Front half of an outdoor key lockbox, 100,000 a year, fixed for good to a rear half at the lock axis's plane. In mm, x from the box's centre, y from its bottom edge. On the lock axis, x 21, lie a 6 mm shackle leg, foot at y 10.5; four 17.5 × 4.6 dials from y 39.8, pitch 9.2, read from the front; and 11.8 sleeves from y 35.2 to 72. Code changes drop the sleeves 2.6 against a 9.4 spring; their two lugs, radius 6.9, 18° forward of the plane, must then not turn. Locked, the sleeves push up with 1 kN, shared by both halves. The short leg enters at x −13. A 4 mm arm ear turns at (−23.5, 7), its bolt entering at y 81.4–85.7; a 5 mm latch turns at (0, 83.5). A 33 mm detent strip needs backing 10.4 from the lock axis. Five 2 mm thick teeth on the leg reach 4.5 from that axis; with the shackle lifted 6, the top one swivels at y 87–89.2. A 5.5 × 1.5 O-ring sits round the leg at y 12.2, a 13 × 1 washer under the sleeves, and a 4.5 spring under the latch's tail at x 6.9.

So many seats in one part call for a casting: zinc, die cast and painted black, with 1.8 mm main walls and 2° of draft. The joint lies on the lock axis, so every bore is an open half and needs no slide.

The dial panel is sunk to 7.5 mm above the joint. The dials' rims, at 8.75 mm, stand 1.25 mm proud for the thumb, yet stay below the 10.5 mm outer face.

The sleeves push up against a shoulder over the top cradle. With the rear half it offers the sleeve's chamfered end about 22 mm², so 1 kN gives 45 MPa. The lugs reach 6.9 sin 18° + 0.9 ≈ 3 mm forward, so their slot is 3.2 mm deep, with a 30° lead-in at each cradle to gather them.

A key wall backs the detent strip over its full 33 mm. Five posts pass through the rear half and are peened, which leaves no screw to undo. One is the latch's pivot, and another carries the ear's 6 mm journal.

CAD program (build123d, mm):

```python
"""Front shell. As cast, the posts run on straight by the volume of their heads."""

from functools import cache
from math import cos, radians, tan
from build123d import *

HEIGHT, WIDTH, HALF = 91, 69, 10.5
SIDE_R, CORNER_R, EDGE_R, TOP_R, RIM_R = 147, 6, 5, 2.6, 1
SIDE_CENTRE = (SIDE_R - WIDTH / 2, HEIGHT / 2)  # of the left side's arc
SHOULDER, SHOULDER_W, SHOULDER_SLOPE, SHOULDER_R, KNEE_R = (-24.2, 23.7), 8, 32, 6, 4.5
WALL, DRAFT, PLAY, END_PLAY = 1.8, 2, 0.3, 0.2
MOUTH_Y, KEY_WALL_X, DRAIN_D, DRAINS = (27.5, 75.5), 10.6, 2, [(0, 2.9), (25.3, 4)]
WELL_X, WELL_Y = 15.6, 26.5  # below the dials the key wall steps aside for the keys' bows
LEAN = tan(radians(DRAFT))
PANEL_X, PANEL_Y, PANEL_R, PANEL_Z, PANEL_SLOPE = 12.6, (31, 78), 8, 7.5, 45
PAD_X, PAD_Y, PAD_R, PAD_Z, PAD_SLOPE = 19.5, 11, 7, 8, 20
BADGE_AT, BADGE_L, BADGE_W, BADGE_GROOVE = (4, 84), 23, 8.6, 0.9
ARROW_AT = (20.4, 81.6)  # the mark for the reset: turn and push
ARROW = [(0, 0), (2.2, 3), (0.8, 3), (0.8, 4.2), (2.8, 4.2), (2.8, 3.2), (5, 4.9), (2.8, 6.6), (2.8, 5.6), (0.8, 5.6),
         (0.8, 7.4), (-0.8, 7.4), (-0.8, 3), (-2.2, 3)]
MARK_DEPTH, DOT_D, WINDOW_L = 0.7, 2.4, 13.8
BAR = 6
SPAN = 34
LEG_X = 21
SHORT_END = 94.5
LONG_END = 16.5
LIFT = 6
RESET = 2.6
RESET_IDLE = 0.5
SHORT_X, FOOT_Y = LEG_X - SPAN, LONG_END - LIFT
TOOTH_L = 2.2
TOOTH_TIP = 4.5
SOCKET_D, SOCKET_Y, HUMP_HALF, HUMP_SLOPE = 6.6, SHORT_END - 1.1, 4, 26
HUMP = [(-18.3, 88), (-4, 88), (-4, 90.5), (-8.5, SOCKET_Y), (-18.3, SOCKET_Y)]
O_RING_BORE, O_RING_CORD, GLAND_W, GLAND_Y = 5.5, 1.5, 1.9, FOOT_Y + 1.7
DIALS = 4
PITCH = 9.2
DIAL_Y0 = 39.8
DIAL_D = 17.5
SLOT_W = 5.5
GAP_W = 2.6
CRADLE_D = 12
LUG_R = 6.9
LUG_SLOT = 3.2
LUG_RAMP_L, LUG_RAMP_SLOPE = 1, 30  # the lead-in of the lugs' slot in each cradle
DIAL_Y = [DIAL_Y0 + i * PITCH for i in range(DIALS)]
STACK_Y = (DIAL_Y[0] - PITCH / 2, DIAL_Y[-1] + PITCH / 2)
RIB_W, CRADLE_X, GUIDE_W = 2.2, 12.6, 11.6
STACK_SPRING, LATCH_SPRING = (0.8, 9.4, 3, 14.5, 11), (0.5, 4.5, 4, 9.2, 7.2)
WASHER_D = 13
WASHER_T = 1
STACK_FLOAT = 0.2
WASHER_Y = STACK_Y[0] - WASHER_T
SEAT_Y = WASHER_Y - STACK_SPRING[-1]
INDEX_Y = HEIGHT - WALL - TOOTH_L / 2
TOOTH_Y = [STACK_Y[0] + (i + 1) * PITCH + RESET_IDLE + TOOTH_L / 2 for i in range(DIALS)] + [INDEX_Y]
LEDGE_Y = INDEX_Y - TOOTH_L / 2 - PLAY
COMB_L = 33
COMB_Z = HALF - WALL - END_PLAY
ARM_W = 8.5
SWING = 105
PIVOT = (-23.5, 7)
HUB_R = 4.8
JOURNAL_D = 6
PIVOT_BOSS_D = 8
FENCE_R = 8.5
EAR_T = 4
EAR_LEAN = 15
BOLT_HALF = 5.5
BOLT_Y = (81.4, 85.7)
WINDOW_X, FUNNEL = -17.8, 30  # the bolt's window widens outward and gathers it in
LATCH_PIVOT = (0, 83.5)
LATCH_T = 5
KNOB_SLOT = (1.4, 10.25)
TAIL_X = 6.9
HOOK_T = 10
HOOK_ROOM = [(-16.9, 87), (-5, 87), (-5, 88.8), (-9.4, 91.3), (-13.2, 92.2), (-14.4, 92.2), (-16.3, 90.9)]
POST_D, TENON, POST_DRAFT, POST_PLAY, BOSS_D = 3.6, 3.2, 1.5, 0.15, 6.4
POSTS = [LATCH_PIVOT, PIVOT, (LEG_X, 7), (13.8, 83.6), (-15, 77.8)]
HEAD_D, HEAD_H, HEAD_Z = 4.6, 1, -9.2
STANDING = (Align.CENTER, Align.CENTER, Align.MIN)


def along_y(x, y):
    """A plane on the parting whose normal runs up the box."""
    return Plane((x, y, 0), x_dir=(1, 0, 0), z_dir=(0, 1, 0))


def extrude_drafted(amount, angle=DRAFT, both=False, mode=Mode.ADD):
    """Extrudes the last sketch along z. It narrows by the angle, or widens if that is negative."""
    for solid in extrude(amount=abs(amount), dir=(0, 0, amount), mode=Mode.PRIVATE).solids():
        base, *walls, _ = solid.faces().sort_by(Axis((0, 0, 0), (0, 0, amount)))
        neutral = Plane(base.center(), z_dir=(0, 0, amount))
        solid = solid.draft(walls, neutral, angle)
        add([solid, solid.mirror(neutral)] if both else solid, mode=mode)


def block(x0, x1, y0, y1, height=HALF):
    """A drafted block that stands on the parting."""
    with BuildPart() as part:
        with BuildSketch(), Locations((x0, y0)):
            Rectangle(x1 - x0, y1 - y0, align=Align.MIN)
        extrude_drafted(height)
    return part.part


def bore(d, y0, y1, x=LEG_X):
    return Solid.make_cylinder(d / 2, y1 - y0, along_y(x, y0))


def post_r(z):
    return POST_D / 2 + z * tan(radians(POST_DRAFT))


def barrel_plan(inset):
    """The box's two curved sides and its bottom, running on past the top."""
    with BuildSketch() as plan:
        with Locations((0, inset)):
            Rectangle(2 * WIDTH, HEIGHT + 15, align=(Align.CENTER, Align.MIN))
        for side in (Pos(SIDE_CENTRE), Location((-SIDE_CENTRE[0], SIDE_CENTRE[1]), 180)):
            with Locations(side):
                Circle(SIDE_R - inset, mode=Mode.INTERSECT)
        fillet(plan.vertices().group_by(Axis.Y)[0], CORNER_R - inset)
    return plan.sketch


def barrel(inset=0, height=HALF, radius=EDGE_R):
    """Half of the outer form that the shells and the arm share."""
    with BuildPart() as part:
        add(barrel_plan(inset))
        extrude_drafted(height - inset)
        fillet(part.edges().group_by(Axis.Z)[-1].sort_by(Axis.Y)[:-1], radius - inset)
    return part.part


def lining():
    """The barrel's inside, with a bevel that follows its rounded edge."""
    with BuildPart() as part:
        add(barrel_plan(WALL - 0.1))
        extrude_drafted(HALF - WALL + 0.1)
        chamfer(part.edges().group_by(Axis.Z)[-1].sort_by(Axis.Y)[:-1], EDGE_R / 2)
    return part.part


def shell_plan(inset=0):
    """The top edge, the mouth and the shoulder: what the shells keep of the barrel."""
    slope = tan(radians(SHOULDER_SLOPE))
    knee = (SHOULDER[0] - SHOULDER_W, SHOULDER[1] - SHOULDER_W * slope)
    with BuildSketch() as plan:
        with Locations(SIDE_CENTRE):
            Circle(SIDE_R - ARM_W)
        Polygon(knee, (knee[0], -5), (0, -5), (0, SHOULDER[1] - SHOULDER[0] * slope), align=None)
        with Locations((0, HEIGHT)):
            Rectangle(WIDTH + 10, HEIGHT + 5, align=(Align.CENTER, Align.MAX), mode=Mode.INTERSECT)
        for corner, radius in ((SHOULDER, SHOULDER_R), (knee, KNEE_R), ((-WIDTH / 2, HEIGHT), TOP_R)):
            fillet(plan.vertices().sort_by_distance((*corner, 0))[0], radius)
        if inset:
            offset(amount=-inset, kind=Kind.INTERSECTION)
    return plan.sketch


def sunk_fields(inset=0):
    """What the dial panel and the two corner pads take out of the face. Their floors roll over at the box's edge."""
    panel = ((PANEL_X + 25, sum(PANEL_Y) / 2), (50, PANEL_Y[1] - PANEL_Y[0]), PANEL_R, PANEL_Z, PANEL_SLOPE, 3.5)
    pads = [((side * (PAD_X + 15), PAD_Y - 15), (30, 30), PAD_R, PAD_Z, PAD_SLOPE, 3) for side in (1, -1)]
    fields = []
    for centre, size, corner, floor, slope, roll in (panel, *pads):
        grow = inset / cos(radians(slope)) - 4 * tan(radians(slope))
        with BuildPart() as field:
            with BuildSketch(Plane.XY.offset(floor - 4)), Locations(centre):
                RectangleRounded(size[0] + 2 * grow, size[1] + 2 * grow, corner + grow)
            extrude_drafted(8, -slope)
            add(barrel(inset - 0.2, floor - 0.2, roll), mode=Mode.SUBTRACT)
        fields.append(field.part)
    return fields


def socket_hump():
    """Deepens the short leg's socket, and roofs the lifted hook."""
    with BuildPart() as hump:
        with BuildSketch() as plan:
            Polygon(*HUMP, align=None)
            fillet(plan.vertices().group_by(Axis.Y)[-1], RIM_R)
        extrude_drafted(HALF - RIM_R - END_PLAY)
        split(bisect_by=Plane(Pos(0, SOCKET_Y, HUMP_HALF) * Rot(HUMP_SLOPE - 90, 0, 0)), keep=Keep.BOTTOM)
    return hump.part


@cache
def shell_skin(front):
    """A shell's outside, solid, face up."""
    with BuildPart() as skin:
        add(barrel())
        add(shell_plan())
        extrude_drafted(HALF + 1, mode=Mode.INTERSECT)
        if front:
            fillet(skin.edges(Select.NEW), RIM_R)
            add(sunk_fields(), mode=Mode.SUBTRACT)
            with BuildSketch(Plane.XY.offset(HALF - MARK_DEPTH)):
                with Locations(BADGE_AT):
                    SlotOverall(BADGE_L, BADGE_W)
                    SlotOverall(BADGE_L - 2 * BADGE_GROOVE, BADGE_W - 2 * BADGE_GROOVE, mode=Mode.SUBTRACT)
                with Locations(ARROW_AT):
                    Polygon(*ARROW, align=None)
            extrude(amount=1, mode=Mode.SUBTRACT)
            with Locations(*[(LEG_X, y + PITCH / 2, PANEL_Z) for y in DIAL_Y[:-1]]):  # dots on the reading line
                Cone(DOT_D / 8, DOT_D / 2, 0.5, align=(Align.CENTER, Align.CENTER, Align.MAX), mode=Mode.SUBTRACT)
        else:
            chamfer(skin.edges(Select.NEW), RIM_R / 2)
            with Locations(*[(*post, HALF) for post in POSTS]):  # the peened heads lie sunk
                Hole(HEAD_D / 2 + PLAY, HALF + HEAD_Z)
        add(socket_hump())
    return skin.part


def hinge_fence():
    """A wall round the ear and its heel, from the floor to the mouth's sill, that keeps the keys out of the hinge."""
    with BuildSketch() as fence:
        for wall, mode in ((WALL, Mode.ADD), (0, Mode.SUBTRACT)):
            with BuildSketch(mode=mode) as outline:
                with Locations(Location(PIVOT, 90 + EAR_LEAN) * Pos(15, 0)):
                    SlotCenterToCenter(30, 2 * (FENCE_R + wall))
                split(bisect_by=along_y(0, MOUTH_Y[0] - WALL + wall), keep=Keep.BOTTOM)
                fillet(outline.vertices().group_by(Axis.Y)[-1], 0.6 + wall)
    return fence.sketch


def shell_pockets(front):
    """The key pocket with its mouth, and the cells between the ribs of the lock chamber."""
    wall, right, guide = KEY_WALL_X - WALL, WIDTH / 2, (LEG_X - GUIDE_W / 2, LEG_X + GUIDE_W / 2)
    comb = [sum(STACK_Y) / 2 + side * (COMB_L / 2 + PLAY) for side in (-1, 1)]
    cradle, roof = comb[0] - RIB_W, MOUTH_Y[1] + WALL
    ribs = [(wall, KEY_WALL_X, cradle, comb[front]), (wall, KEY_WALL_X, comb[1], roof),  # key wall; behind the comb it is the front shell's
            (-right, KEY_WALL_X, MOUTH_Y[1], roof),  # the pocket's roof
            (-right, WINDOW_X, MOUTH_Y[1], HEIGHT),  # jamb of the bolt's window
            (2 * TAIL_X - KEY_WALL_X, KEY_WALL_X, MOUTH_Y[1], roof + 1.5),  # socket of the latch spring
            (*guide, FOOT_Y - 1.5, GLAND_Y + GLAND_W / 2 + WALL),  # stops the shut leg, and holds the O-ring
            (WELL_X - 1, right, SEAT_Y - RIB_W, SEAT_Y),  # seat of the stack spring
            (CRADLE_X, 2 * LEG_X - CRADLE_X, WASHER_Y - RESET - WALL, comb[0]),  # guides the washer, and stops it at reset
            (wall, right, cradle, comb[0]),  # lowest cradle
            *[(CRADLE_X, right, y + SLOT_W / 2, y + PITCH - SLOT_W / 2) for y in DIAL_Y[:-1]],  # cradles between the dials
            (wall, right, comb[1], STACK_Y[1] + STACK_FLOAT + RIB_W),  # top cradle, whose shoulder takes the pull
            (*guide, comb[1], roof),  # with the top wall, it bears the leg against the pull's leverage
            (POSTS[3][0], right, LEDGE_Y - RIB_W, LEDGE_Y + 0.1)]  # ledge under the index tooth
    with BuildPart() as pockets:
        with BuildSketch():
            add(barrel_plan(WALL))
            add(shell_plan(WALL), mode=Mode.INTERSECT)
            with Locations((-right, MOUTH_Y[0])):
                Rectangle(right, MOUTH_Y[1] - MOUTH_Y[0], align=Align.MIN)
            for x0, x1, y0, y1 in ribs:
                with Locations((x0, y0)):
                    Rectangle(x1 - x0, y1 - y0, align=Align.MIN, mode=Mode.SUBTRACT)
            Polygon((WELL_X, 0), (WELL_X, cradle), (wall, cradle), (WELL_X - WALL, WELL_Y), (WELL_X - WALL, 0), align=None, mode=Mode.SUBTRACT)
            add(hinge_fence(), mode=Mode.SUBTRACT)
            with Locations(LATCH_PIVOT):
                Circle(BOSS_D / 2, mode=Mode.SUBTRACT)
            with Locations(*POSTS[2:]):
                Rectangle(BOSS_D, BOSS_D, mode=Mode.SUBTRACT)
            with Locations(Location(PIVOT, 245) * Pos(5, 0)):  # this boss runs into the wall
                SlotCenterToCenter(10, PIVOT_BOSS_D, mode=Mode.SUBTRACT)
            with Locations(Location(PIVOT, SWING + EAR_LEAN)):  # the open arm's heel lands on this corner
                Rectangle(13, 10, align=Align.MIN, mode=Mode.SUBTRACT)
        extrude_drafted(HALF - WALL)  # a foundry rounds these inside corners R0.4; here they are sharp
        add(lining(), mode=Mode.INTERSECT)
    return pockets.part


def bolt_window():
    """The bolt's way in: a funnel that takes in a tip 3 mm off its line."""
    with BuildPart() as window:
        add(block(-23, WINDOW_X + 0.5, BOLT_Y[0] - 0.4, BOLT_Y[1] + 1))
        split(bisect_by=Plane(Pos(WINDOW_X, 0, BOLT_HALF + 0.4) * Rot(0, FUNNEL, 0)), keep=Keep.BOTTOM)
    return window.part


def lug_ramp(half, y):
    """Leads a sleeve's lugs into the slot of the cradle under y, from either end of their backlash in the dial."""
    with BuildPart() as ramp:
        add(block(LEG_X - half, LEG_X + half, y - 2 * LUG_RAMP_L, y + LUG_RAMP_L))
        split(bisect_by=Plane(Pos(0, y - LUG_RAMP_L, LUG_SLOT) * Rot(LUG_RAMP_SLOPE, 0, 0)), keep=Keep.BOTTOM)
    return ramp.part


def shell_room(front):
    """All that is hollow in a shell: the pockets, the half bores and the notches."""
    tooth, slot, lug, hub, roof = TOOTH_TIP + 0.5, (GAP_W + PLAY) / 2, LUG_R + PLAY, HUB_R + 0.4, MOUTH_Y[1] + WALL
    with BuildPart() as room:
        add(shell_pockets(front))
        if front:
            add(sunk_fields(WALL), mode=Mode.SUBTRACT)
        add([bore(BAR + PLAY, FOOT_Y, HEIGHT + 1),  # long leg
             bore(SOCKET_D, HEIGHT - 3, SOCKET_Y + 1, SHORT_X),  # short leg
             bore(O_RING_BORE + 2 * O_RING_CORD, GLAND_Y - GLAND_W / 2, GLAND_Y + GLAND_W / 2),
             bore(STACK_SPRING[1] + 0.6, SEAT_Y + 2, WASHER_Y),
             bore(WASHER_D + 0.4, WASHER_Y - RESET, STACK_Y[0]),
             bore(CRADLE_D, WASHER_Y, STACK_Y[1] + STACK_FLOAT),  # sleeves
             bore(2 * tooth - END_PLAY, STACK_Y[1], TOOTH_Y[-2] + TOOTH_L / 2 + 0.4),  # the fourth tooth swivels here
             bore(2 * tooth, LEDGE_Y, HEIGHT - WALL + 0.1),  # and the index tooth here
             bore(LATCH_SPRING[1] + 0.5, roof, roof + 3, TAIL_X),
             *[bore(DIAL_D + 1, y - SLOT_W / 2 + PLAY, y + SLOT_W / 2 - PLAY) for y in DIAL_Y]])
        # The index tooth goes home through the rear shell's slot. Half a turn on, the front shell's lets it down to reset.
        add([block(LEG_X - slot, LEG_X + slot, LEDGE_Y - RIB_W - 1, LEDGE_Y + 1, tooth + 0.2),
             block(*KNOB_SLOT, HEIGHT - 3, HEIGHT + 1, LATCH_T / 2 + PLAY),  # its ends stop the latch
             bolt_window()])
        with BuildSketch():
            Polygon(*HOOK_ROOM, align=None)
        extrude_drafted(HOOK_T / 2 + PLAY)
        with Locations(LATCH_PIVOT):
            Cylinder(BOSS_D / 2 + PLAY, LATCH_T / 2 + END_PLAY, align=STANDING)
        with BuildSketch():  # the ear's slot, whose cheeks guide the ear over its whole length
            with Locations(Location(PIVOT, SWING + EAR_LEAN) * Pos(-hub, 0), Location(PIVOT, EAR_LEAN) * Pos(FENCE_R - 20, 0)):
                Rectangle(20, 25, align=Align.MIN)
            with Locations(PIVOT):
                Circle(hub)
        extrude_drafted(EAR_T / 2 + END_PLAY)
        if front:
            half = WINDOW_L / 2 + PANEL_Z * LEAN
            add([block(LEG_X - half, LEG_X + half, y - SLOT_W / 2, y + SLOT_W / 2) for y in DIAL_Y])
            # Both lugs of a sleeve fit this slot only at its digit; at any other, a cradle keeps the sleeve in its dial.
            add(block(LEG_X - lug, LEG_X + lug, WASHER_Y, DIAL_Y[-1], LUG_SLOT))
            add([lug_ramp(lug, y - SLOT_W / 2) for y in DIAL_Y])
        else:
            with BuildSketch():
                with Locations(LATCH_PIVOT):
                    Circle(POST_D / 2 + POST_PLAY)
                with Locations(*POSTS[1:]):
                    Rectangle(TENON + 2 * POST_PLAY, TENON + 2 * POST_PLAY)
            extrude_drafted(HALF, POST_DRAFT)
            with BuildSketch(Plane.XY.offset(HALF / 2)), Locations(*DRAINS):  # rain leaves the pocket and the lock chamber apart
                Circle(DRAIN_D / 2)
            extrude_drafted(HALF / 2)
    return room.part


peened = True

end = HEAD_Z if peened else HEAD_Z - HEAD_H * (HEAD_D / 2 / post_r(HEAD_Z - 1)) ** 2
shoulder = -(EAR_T + END_PLAY) / 2
with BuildPart() as shell:
    add(shell_skin(True))
    add(shell_room(True), mode=Mode.SUBTRACT)
    with BuildSketch(), Locations((KEY_WALL_X, sum(STACK_Y) / 2)):  # the key wall runs on to back the whole comb
        Rectangle(WALL, COMB_L, align=(Align.MAX, Align.CENTER))
    extrude_drafted(-COMB_Z)
    with Locations((*PIVOT, shoulder)):  # the arm's journal
        Cylinder(JOURNAL_D / 2, 3 - shoulder, align=STANDING)
    with Locations((*LATCH_PIVOT, end)):
        Cone(post_r(end), post_r(3), 3 - end, align=STANDING)
    with BuildSketch(), Locations(*POSTS[1:]):
        Rectangle(TENON, TENON)
    extrude_drafted(end, POST_DRAFT)
    if peened:
        with Locations(*[(*post, end - HEAD_H) for post in POSTS]):
            Cylinder(HEAD_D / 2, HEAD_H, align=STANDING)

result = shell.part
```
